In the shoulder of our robot arm, two wiring harnesses meet at three plug pairs. They need a support that keeps plugs and leads in place while the arm swings, and that lets a fitter part them by hand once the cover is off.

It sits in the housing's round mouth, 180 mm across. The centre of the mouth's machined face is the datum. Two bosses, level with that face, have M4 threads at (83, 0) and (−83, 0).

The plugs lie side by side along x, and their leads leave toward +y and −y. They are about 40, 28 and 18 mm wide: the widest in the middle, the 28 mm one toward −x. Each lead is fixed with a cable tie before it reaches its plug, and the ties must not slip off or cut into the wires. The harnesses come up from below, so most of the mouth must stay open.

The support has to hold three plugs and leave the mouth open, so it is a narrow spine with ribs: one flat piece, laser cut from 2 mm 5052 sheet, with no bends.

The spine is 9 mm wide and runs from boss to boss, with a 4.5 mm hole at each end. Three ribs cross it at x = −36, 2 and 36. The plugs' widths set that uneven spacing. The middle and the 28 mm plug need 34 mm between centres and get 38; the middle and the 18 mm plug need 29 and get 34.

Each rib reaches 32 mm to both sides. The plug pair rests on it, and the leads are tied near its ends. There the rib narrows from 9 to 6 mm and finishes in a head 10 mm wide, so a tie drawn round the neck can't slide off. The head's corners are rounded by 1 mm to spare the wires. That rounds the outline only: the edges between the sheet's faces and its cut sides, over which the leads and ties bend, come sharp from the laser and could cut into them. So after cutting they are rounded by 0.5 mm on both faces, all round the outline; 1 mm of the sheet's thickness stays straight between the two roundings.

CAD program (CadQuery, mm):

```python
"""Shoulder plug bridge. Lies in a housing's mouth; each plug pair rests on a rib, with its leads tied to the rib's ends."""

import cadquery as cq

CLEAR = {2.5: 2.7, 3: 3.4, 4: 4.5, 5: 5.5, 6: 6.6, 8: 9, 12: 14}
BRACKET_T = 2
BRACKET_W = 9
BRIDGE_EDGE = 0.5  # rounding of the laser-cut edges, over which leads and ties bend
FINGER_W = 6
FINGER_HEAD = (2.5, 10)
FINGER_NECK = 11.5
BOSS_INSET = 7

opening_r = 90
ribs = (2, -36, 36)  # of the bridge, one under each plug pair: places along x
rib_l = 32  # to each side


def flat_finger(length, width):
    """Along +x: an arm, the neck that the ties go round, and the head."""
    arm = cq.Workplane("XY").box(length - FINGER_NECK, width, BRACKET_T, centered=(False, True, False))
    neck = cq.Workplane("XY").box(length, FINGER_W, BRACKET_T, centered=(False, True, False))
    head = (
        cq.Workplane("XY", origin=(length - FINGER_HEAD[0] / 2, 0, 0))
        .box(*FINGER_HEAD, BRACKET_T, centered=(True, True, False))
        .edges("|Z")
        .fillet(1)
    )
    return arm.union(neck).union(head)


boss_r = opening_r - BOSS_INSET
rib = flat_finger(rib_l, BRACKET_W)

bridge = cq.Workplane("XY").slot2D(2 * boss_r + BRACKET_W, BRACKET_W).extrude(BRACKET_T)
for x in ribs:
    for angle in (90, 270):
        bridge = bridge.union(rib.rotate((0, 0, 0), (0, 0, 1), angle).translate((x, 0, 0)))

bridge = bridge.faces("<Z or >Z").edges().fillet(BRIDGE_EDGE)  # the outline, on both faces
bridge = (
    bridge.faces(">Z")
    .workplane(origin=(0, 0, 0))
    .polarArray(boss_r, 0, 360, 2)
    .hole(CLEAR[4])
)

result = bridge
```
